- Guides the wet mop carriage of a robot vacuum as it moves up and down; two per robot, 400,000 a year.
- Heights are measured from the underside of the post's seat in the carriage's plastic roof.
- Seat: 4.8 mm thick, with a 4.95 mm hole. The post goes in from below and must stay put.
- Below the seat the mop roller passes at 1.6 mm.
- Bush: an acetal bore on the part above. It is narrowest, 5.14 mm, at 5.2 mm above its lower end. It begins at 20.2 mm with the mop on the floor. The carriage can sink 3 mm and rise 15.4 mm from there.
- Ceiling: the robot's deck lies 47.2 mm up with the mop on the floor.
- Side load at the bush: up to 26 N, all on one post.
- Mop water with detergent, all day.

The length is settled at both ends of the travel. Raised by 15.4 mm, the post may reach only 47.2 - 15.4 = 31.8 mm above its seat. I make the shank 31.4 mm, which clears the deck by 0.4 mm. Sunk by 3 mm, the bush begins at 23.2 mm, so 8.2 mm of post still stands in it.

The shank is 5 mm. At its lowest it bears on the bush's narrowest place, 23.2 + 5.2 = 28.4 mm up. That is 28.4 - 4.8 = 23.6 mm above the seat's top, and 26 N there gives 614 N mm, or 50 MPa. Stainless steel 304 takes that easily and stands the water.

A head 9 mm across stops the post against the seat's underside. It is only 1 mm high because the roller passes just below. The tip is chamfered so that it finds the bush.

Such a pin is headed from wire in one blow, with no turning. A knurl rolled in the seat's length grips the plastic.

CAD program (FreeCAD, mm):

```python
"""Lift post."""

import FreeCAD as App
import Part
from FreeCAD import Vector


def headed_pin(d, length, head, high):
    """The knurl where the moulding grips it isn't drawn."""
    flange = Part.makeCylinder(head / 2, high, Vector(0, 0, -high))
    rim = [e for e in flange.Edges if abs(e.CenterOfMass.z + high) < 1e-5]
    flange = flange.makeFillet(0.4, rim)
    shank = Part.makeCylinder(d / 2, length - 0.5)
    tip = Part.makeCone(d / 2, d / 2 - 0.4, 0.5, Vector(0, 0, length - 0.5))
    return flange.multiFuse([shank, tip]).removeSplitter()


LIFT_POST = (5, 31.4, 9, 1)  # shank, length, head, head's height

result = headed_pin(*LIFT_POST)
Part.show(result)
```
